This part houses a robot vacuum's left drive wheel, bears its swinging arm and stops the arm's travel. x is forward and y left from the robot's middle, z up from the floor, in mm.

- Tyre: 70 across, 20 wide, at x -5, y 111, z 35.
- Arm pin: 3 across, from y 95.7 to 140.7, at x 52, z 27.5. The arm fills y 100 to 136.4 and goes in from the front.
- Up: the arm's pad, x -9 to -1, y 122.3 to 125.1, stops at z 58.5, with up to 30 N.
- Down: after 26 degrees, the arm's horn, radius 4.5, y 122.3 to 125.1, stops at x 35.1, z 62.1.
- Spring: 6.5 across, along y 129.3, z 66. Its rear hook is held at x -28.4 against 13 N.
- Chassis posts: 6.4 across, tops at z 20.5, for 2.9 screws, at (-55.5, 105), (-41.5, 131), (68, 94.5).
- Chassis floor: top at z 12.5, raised to z 14 for the battery cover's seat, ahead of x 61 and up to y 101. The chassis' front rim reaches z 24 under the outboard eye.
- Chassis wall round the battery's plug: from x 73.6 forward, up to y 99.9 and z 38.
- Chassis ribs just beyond the eyes, at y 95.3 and 141.4, keep the pin in.
- The shell above starts at z 74.

60,000 a year, in moulds without lifters.

The hood is an ABS box with 2 mm walls and a 1.8 mm roof, open below for the wheel and in front for the arm. Its top is at z 73.6, just under the shell.

Two closed eyes carry the pin, each at least 3.6 mm long with a 3.1 mm hole. Even 30 N on one eye presses on its hole with only 30 / (3 x 3.6) = 2.8 MPa. The neck that carries the outboard eye is the weaker place: 13 mm behind the pin it is 2 mm thick and 6.4 mm high, and 30 N up or down bends it with 30 x 13 x 6 / (2 x 6.4 x 6.4) = 29 MPa. ABS yields at about 40 MPa, so it holds. The pin slides in from the side once the arm is in place.

A rib hangs from the roof to z 58.5 and meets the arm's pad. A second rib, cut off at the open front, stops the horn on the way down, so neither stop needs an extra piece.

The spring lies in a trough that is open above. It is laid in last, with its hook over a tooth backed by a cross wall.

Front and trough are both formed from above, where the mould's halves shut on faces leaning 3 degrees. Only the pin's holes need side pins. Three cups with 6.8 mm bores drop over the chassis posts and locate the hood before it is screwed down.

The part in build123d (millimetres):

```python
"""Left wheel hood."""

import math
from build123d import *

Z_UNDER = 10
WALL = 2.5
THIN = 1.8
DRAFT, SHUT = 0.6, 3  # on walls, and where the mould's halves shut on each other
ROOT = 1
Z_FLOOR = Z_UNDER + WALL
Z_FLANGE = 21.5
CLEAR = 3.3
AXLE = (-5, 35)
PIVOT = (52, 27.5)
DROP = 26
EYE_R = 4.2
WELL = [(34.5, 99.7), (34.5, 137), (-29, 137), (-29, 122.6), (-49, 122.6), (-49, 99.7)]
HORN = (52, 66)
HORN_R = 4.5
SPRING_Y = 129.3
Z_STOP, Z_HOOD = 58.5, 73.6
HOOD_CUPS, Z_CUP = [(-55.5, 105), (-41.5, 131), (68, 94.5)], 20.5


def tan(degrees):
    return math.tan(math.radians(degrees))


def polar(r, degrees, centre=(0, 0)):
    return centre[0] + r * math.cos(math.radians(degrees)), centre[1] + r * math.sin(math.radians(degrees))


def swung(point, pivot, degrees):
    dx, dy = point[0] - pivot[0], point[1] - pivot[1]
    return polar(math.hypot(dx, dy), math.degrees(math.atan2(dy, dx)) + degrees, pivot)


SIDES = (1, -1)
CUT = Mode.SUBTRACT


def outline(points, inset=0.0):
    """A face through corners (x, y) or (x, y, radius), drawn in by inset."""
    corners = [Vector(p[0], p[1]) for p in points]
    hand = math.copysign(1, sum(a.cross(b).Z for a, b in zip(corners, corners[1:] + corners[:1])))
    ends = []
    for k, corner in enumerate(corners):
        come, go = (corner - corners[k - 1]).normalized(), (corners[(k + 1) % len(corners)] - corner).normalized()
        turn = math.atan2(come.cross(go).Z, come.dot(go)) * hand
        inward = Vector(-(come + go).Y, (come + go).X).normalized() * hand
        corner = corner + inward * (inset / math.cos(turn / 2))
        r = max(points[k][2] - math.copysign(1, turn) * inset, 0.2) if len(points[k]) > 2 and points[k][2] else 0
        back = r * abs(math.tan(turn / 2))
        ends.append((corner - come * back, corner + inward * math.copysign(r / math.cos(turn / 2) - r, turn), corner + go * back))
    edges = []
    for (start, middle, end), after in zip(ends, ends[1:] + ends[:1]):
        if (end - start).length > 1e-6:
            edges.append(Edge.make_three_point_arc(start, middle, end))
        edges.append(Edge.make_line(end, after[0]))
    return Face(Wire(edges))


def drafted(face_of, shape, z0, z1, draft, on, inset):
    """Extrusion from z0 to z1 that narrows toward z1."""
    ends = [on.offset(z) * face_of(shape, inset + d) for z, d in ((z0, 0), (z1, abs(z1 - z0) * tan(draft)))]
    if not draft:
        return Solid.extrude(ends[0], on.z_dir * (z1 - z0))
    return Solid.make_loft([f.outer_wire() for f in ends], ruled=True)


def prism(points, z0, z1, draft=DRAFT, on=Plane.XY, inset=0.0):
    return drafted(outline, points, z0, z1, draft, on, inset)


def slab(x0, x1, y0, y1, z0, z1, r=0, draft=DRAFT, on=Plane.XY, inset=0.0):
    return prism([(x0, y0, r), (x1, y0, r), (x1, y1, r), (x0, y1, r)], z0, z1, draft, on, inset)


def shut_window(x0, x1, y0, y1, z, z0, z1):
    """An opening in which the mould's halves shut on each other: it has these sizes at z, and narrows from z0 toward z1."""
    return slab(x0, x1, y0, y1, z0, z1, draft=SHUT, inset=-abs(z - z0) * tan(SHUT))


def post(centre, d, z0, z1, draft=DRAFT, on=Plane.XY):
    """A round boss or cored hole, d across at z0."""
    base = Plane(on.from_local_coords((centre[0], centre[1], z0)), x_dir=on.x_dir, z_dir=on.z_dir * math.copysign(1, z1 - z0))
    high = abs(z1 - z0)
    return Solid.make_cone(d / 2, d / 2 - high * tan(draft), high, base) if draft else Solid.make_cylinder(d / 2, high, base)


def hole(centre, d, z0, z1, on=Plane.XY):
    return post(centre, d, z0, z1, 0, on)


def domed(solid, r):
    """With the rim of its top face rounded."""
    return solid.fillet(r, solid.faces().sort_by(Axis.Z)[-1].edges())


HORN_AT_STOP = swung(HORN, PIVOT, DROP)
HOOD_FRONT = HORN_AT_STOP[0] - HORN_R  # the hood's leaning front face is the arm's lower stop


def hood_plan():
    return [(75, WELL[0][1]), (75, WELL[1][1]), *[(*p, 3 if k != 1 else 1) for k, p in enumerate(WELL[2:])]]


def hood_openings():
    """What is cut from the hood from above: the open front, and the spring's trough."""
    top, foot = (HOOD_FRONT + (HORN_AT_STOP[1] - z) * tan(SHUT) for z in (80, 30.2))
    front = prism([(top, 80), (foot, 30.2, 10), (90, 30.2), (90, 80)], -150, -90, 0, Plane.XZ)
    outboard, ahead = shut_window(PIVOT[0] + EYE_R + 0.7, 95, 120.4, 155, 30, 81, 5), shut_window(73.6, 95, 85, 125, Z_FLOOR, 81, 5)
    beside_tooth = [shut_window(-38, -24, *sorted((SPRING_Y + s * 1.5, SPRING_Y + s * 3.9)), HORN[1] + 3, 81, HORN[1] - 1.2) for s in SIDES]  # the tooth takes the spring's hook
    return [front, outboard, ahead, shut_window(-36, 40, SPRING_Y - 3.9, SPRING_Y + 3.9, HORN[1] + 3, 81, HORN[1] + 4), *beside_tooth]


def hood_reliefs():
    """What is cut from below, for the chassis' rim and the battery cover's seat."""
    return [slab(24, 70, 130, 145, Z_FLOOR - 1, Z_FLANGE + WALL + 0.2, draft=3), slab(60, 90, 85, 105, Z_FLOOR - 1, Z_FLOOR + 1.6, draft=3)]


with BuildPart() as hood:
    add(prism(hood_plan(), Z_FLOOR, Z_HOOD, inset=-2))
    add([post(at, 10.4, Z_FLOOR, Z_CUP + WALL) for at in HOOD_CUPS])
    add([slab(-42, -34, SPRING_Y - 1, SPRING_Y + 1, Z_FLOOR, Z_CUP), slab(-56, -49.5, 104, 106, Z_FLOOR, Z_CUP)])
    add([slab(-37, -29, SPRING_Y - 1.6, SPRING_Y + 1.6, Z_FLOOR, HORN[1] - 1.2), slab(-32.2, -28.5, SPRING_Y - 7, SPRING_Y + 6, Z_FLOOR, Z_HOOD - 1)])  # back the spring's tooth
    add([slab(PIVOT[0] - EYE_R - 0.3, PIVOT[0] + 5, y0, y1, Z_FLOOR, 31) for y0, y1 in ((95.5, 99), (138, 141.2))])  # bear the arm's pin
    add(domed(prism(hood_plan(), Z_FLOOR - 1, Z_HOOD - THIN), ROOT), mode=CUT)
    add([slab(AXLE[0] - 5, AXLE[0] + 5, 122.4, 125, Z_HOOD - 1, Z_STOP), slab(HOOD_FRONT - 12, HOOD_FRONT + 1, 122.4, 125, Z_HOOD - 0.5, 60.6)])  # stops for the arm, up and down
    add(hood_openings(), mode=CUT)
    add([hole(PIVOT, 2 * EYE_R, -y0, -y1, Plane.XZ) for y0, y1 in ((95.8, 99.4), (137.3, 140.9))])
    add(hood_reliefs(), mode=CUT)
    add([post(at, 6.8, Z_FLOOR - 1, Z_CUP) for at in HOOD_CUPS] + [hole(at, CLEAR, Z_CUP - 1, Z_CUP + 3) for at in HOOD_CUPS], mode=CUT)
    add(hole(PIVOT, 3.1, -145, -94, Plane.XZ), mode=CUT)

result = hood.part
```
